Each charging dock for our floor robot needs two spring contacts that touch pads on the robot's belly.

Datum: the fixing point under the dock's base, y toward the wall, z up from the base's underside, mm. There is a 1.7 pilot hole at the origin. The contact lies against the underside and rises through a slot, 8.8 wide, that runs from y −64 to −41. The robot's pad, 15 wide and 19 long, stops with its middle at y −54 and its lower face at z 4.44. It arrives from the −y side, and leaves the same way. The floor is 5 below the underside.

Press on the pad with about 1 N. Carry 1.25 A at 20.5 V. A lead is soldered on behind the fixing point. Expect dust and several dockings a day. 600,000 a year.

Spring and conductor can be one piece, so this is a strip of phosphor bronze, 8 mm wide and 0.76 mm thick, stamped and bent in a progressive die. Nickel plating keeps the touching face clean and takes solder. Its section of 6 mm² carries 1.25 A without warming.

The strip is held 54 mm from the point of contact, which makes it soft: 3 × 110,000 × 0.293 / 54³ = 0.6 N per mm. So 1 N takes 1.6 mm of deflection, and small errors in height hardly change the force. At the 2.6 mm screw hole, the weakest section, 54 N mm gives about 104 MPa, well within the spring range of the bronze.

The end is bent to a hump. The pad climbs a slope of about 28 degrees as it arrives, and the tail stays inside the slot, so nothing can catch. The base keeps the flat part from springing up, so the force has to come from the height of the hump: one that stood 4.39 above the underside would stop 0.05 short of the pad and not press at all. Hump and tail are therefore formed higher together, and the model shows the strip free. The hump then stands 6.04 above the underside, and the pad, at 4.44, bends the strip down from the base by the 1.6 mm that give 1 N.

The model, in FreeCAD:

```python
"""Dock contact. z = 0 is the strip's lower face, 0.76 below the underside of the base, from which the brief counts z; x and y are the brief's."""

import math

import FreeCAD as App
import Part
from FreeCAD import Vector

SMALL_CLEAR = 2.6
PAD_Y = 126
PAD_Z = 9.5
DOCK_CONTACT_Y, DOCK_CONTACT_Z, DOCK_LEAF_T, DOCK_LEAF_W = 180, 4.3, 0.76, 8
DOCK_LEAF_LIFT = 1.72  # raises hump and tail of the free strip, so that the pad presses it down by 1.6


def strip(path, thickness, width):
    """A bent strip, across x: path is its middle line in (y, z), with bends of 2.5 thicknesses."""
    radius = 2.5 * thickness
    points = [Vector(-width / 2, y, z) for y, z in path]
    directions = [(b - a).normalize() for a, b in zip(points, points[1:])]
    normals = [Vector(1, 0, 0).cross(d) for d in directions]
    edges, starts, ends = [], [], []
    for side in (-thickness / 2, thickness / 2):
        start = points[0] + normals[0] * side
        starts.append(start)
        for i, corner in enumerate(points[1:-1]):
            d0, d1 = directions[i], directions[i + 1]
            n0, n1 = normals[i], normals[i + 1]
            half_turn = d0.getAngle(d1) / 2
            reach = radius * math.tan(half_turn)
            inward = (d1 - d0).normalize()
            bend_start = corner - d0 * reach + n0 * side
            bend_middle = corner + inward * (radius / math.cos(half_turn) - radius) + (n0 + n1).normalize() * side
            bend_end = corner + d1 * reach + n1 * side
            edges.append(Part.LineSegment(start, bend_start).toShape())
            edges.append(Part.Arc(bend_start, bend_middle, bend_end).toShape())
            start = bend_end
        end = points[-1] + normals[-1] * side
        edges.append(Part.LineSegment(start, end).toShape())
        ends.append(end)
    edges.append(Part.LineSegment(*starts).toShape())
    edges.append(Part.LineSegment(*ends).toShape())
    section = Part.Face(Part.Wire(Part.sortEdges(edges)[0]))
    return section.extrude(Vector(width, 0, 0))


DOCK_LEAF_PATH = [(y - DOCK_CONTACT_Y, z - DOCK_CONTACT_Z + DOCK_LEAF_T / 2) for y, z in ((186, DOCK_CONTACT_Z), (PAD_Y + 11, DOCK_CONTACT_Z), (PAD_Y, PAD_Z - DOCK_LEAF_T + 0.15 + DOCK_LEAF_LIFT), (PAD_Y - 8.5, DOCK_CONTACT_Z + DOCK_LEAF_LIFT))]

leaf = strip(DOCK_LEAF_PATH, DOCK_LEAF_T, DOCK_LEAF_W)
leaf = leaf.cut(Part.makeCylinder(SMALL_CLEAR / 2, 2, Vector(0, 0, -1)))

result = leaf
Part.show(result)
```
